Under a machine's table a toothed belt links two upright shafts 520 mm apart, and its middle stretch needs a cover from below that lets a fitter look at the belt without removing it. Take the point midway between the shafts as datum: the belt's rear run lies 28.6 mm behind it and the front run, pressed inward by a roller, at most as far before it, both 16 to 31 mm below a fixed plate that reaches from 78 mm in front to 38 mm behind. Four posts end 40 mm under that plate, at 90 mm either side, 64 mm in front and 16 mm behind. Separate covers enclose the pulleys from 226.5 mm outward, and lower down a 62 mm disc on one shaft and a 55 mm coupling on the other stay in place when this cover comes off downward. One per machine, 120 a year.

The disc reaches in to 229 from the middle, so a cover that drops straight down must be shorter than that. I make it 452 long. Beside the shafts, where its end bends are cut away for the belt, it reaches only 223 from the middle, which passes the disc with 6 to spare and leaves 3.5 to the end covers, too narrow for a fingertip.

It is a folded tray of 1.5 mm DC01, 116 across to match the plate. Its walls are 37 high and stop 4.5 below the plate, so the tray always seats on the posts and never on its rim. Four 4.5 holes take M4 screws into the posts.

The belt has to leave at both ends. There the walls are cut away over 76, 38 each side of the shafts' line, which clears the belt's back by 8. The end covers close these openings.

Six slots of 50 × 4 lie 28.6 before and behind the shafts' line. The rear three are right under the straight run and show the belt's edge and its wear; the front three show the pressed run only at a slant. All six are too narrow for a fingertip. The tray is powder coated yellow, to mark it as a guard.

CAD program (build123d, mm):

```python
"""Index guard. The middle tray. It faces the floor, so its y runs forward; the belt passes through its two ends.
z = 0 is its underside, with the walls toward -z, and the origin lies 20 in front of the point midway between the shafts."""

import math
from build123d import *

def pm(size, middle=0):
    return (middle - size, middle + size)


def grid(xs, ys, zs):
    xs, ys, zs = [v if isinstance(v, (tuple, list)) else (v,) for v in (xs, ys, zs)]
    return [(x, y, z) for x in xs for y in ys for z in zs]


def pitch_radius(pitch, teeth):
    return pitch * teeth / (2 * math.pi)


UP = (0, 0, 1)
DOWN = (0, 0, -1)
RIGHT = (1, 0, 0)
BACK = (0, 1, 0)
SIDES = (-1, 1)
CLEAR = {3: 3.4, 4: 4.5, 5: 5.5, 6: 6.6, 8: 9, 10: 11}
MANDREL_Y = 100
SHEET = 1.5
LINK_TEETH = 36  # on each of the belt's two pulleys
SIGHT_SLOT, SIGHT_SLOT_XS = (50, 4), (-60, 0, 60)
INDEX_GUARD_YS = (22, 138)
INDEX_GUARD_D = 37
INDEX_TRAY_HALF = 226
INDEX_END_HALF = INDEX_GUARD_YS[1] - MANDREL_Y
INDEX_TRAY_POSTS = grid(pm(90), (36, 116), 0)


def at(x=0, y=0, z=0, way=UP, turn=0):
    """A place whose z axis points along way."""
    return Plane((x, y, z), x_dir=BACK if way[0] else RIGHT, z_dir=way).location * Rot(0, 0, turn)


def each(points, way=UP, turn=0):
    return [at(*p, way, turn) for p in points]


def block(xs, ys, zs, mode=Mode.ADD):
    with Locations((min(xs), min(ys), min(zs))):
        Box(*(abs(b - a) for a, b in (xs, ys, zs)), align=Align.MIN, mode=mode)


def notch(xs, ys, zs):
    block(xs, ys, zs, Mode.SUBTRACT)


def prism(corners, zs, plane=Plane.XY, mode=Mode.ADD):
    """An outline drawn on plane and extruded; a third number rounds that corner."""
    with BuildSketch(plane.offset(zs[0])) as outline:
        with BuildLine():
            Polyline(*[c[:2] for c in corners], close=True)
        make_face()
        for c in corners:
            if len(c) > 2:
                fillet(outline.vertices().sort_by_distance((*c[:2], 0))[0], c[2])
    extrude(outline.sketch, zs[1] - zs[0], dir=plane.z_dir, mode=mode)


def slots(points, way, length, width, depth, turn=0):
    with BuildSketch(*[Plane(place) for place in each(points, way, turn)]) as outline:
        SlotOverall(length, width)
    extrude(outline.sketch, depth, dir=way, mode=Mode.SUBTRACT)


def boss(points, way, diameter, length, mode=Mode.ADD):
    with Locations(*each(points, way)):
        Cylinder(diameter / 2, length, align=(Align.CENTER, Align.CENTER, Align.MIN), mode=mode)


def drill(points, way, diameter, depth):
    boss(points, way, diameter, depth, Mode.SUBTRACT)


def tray(width, height, depth, t=SHEET, sides=True):
    """Sheet with its face on z = 0 and its edges folded down to -z, at an inside radius of one thickness."""
    folds = [(Plane.YZ, height / 2, width / 2 - 2 * t), (Plane.XZ, width / 2, height / 2 - 2 * t)]
    for plane, half, run in folds[:1 + sides]:
        prism([(-half, -depth), (-half, 0, 2 * t), (half, 0, 2 * t), (half, -depth), (half - t, -depth), (half - t, -t, t), (t - half, -t, t), (t - half, -depth)], pm(run), plane)


front, rear = INDEX_GUARD_YS
middle = (front + rear) / 2
with BuildPart() as guard:
    tray(2 * INDEX_TRAY_HALF, rear - front, INDEX_GUARD_D)
    for side in SIDES:
        notch((side * (INDEX_TRAY_HALF - 2 * SHEET), side * INDEX_TRAY_HALF), pm(INDEX_END_HALF, middle - MANDREL_Y), (-INDEX_GUARD_D, 0))
    drill([(x, middle - y, 0) for x, y, z in INDEX_TRAY_POSTS], DOWN, CLEAR[4], SHEET)
    slots(grid(SIGHT_SLOT_XS, pm(pitch_radius(5, LINK_TEETH), middle - MANDREL_Y), 0), DOWN, *SIGHT_SLOT, SHEET)

result = guard.part
```
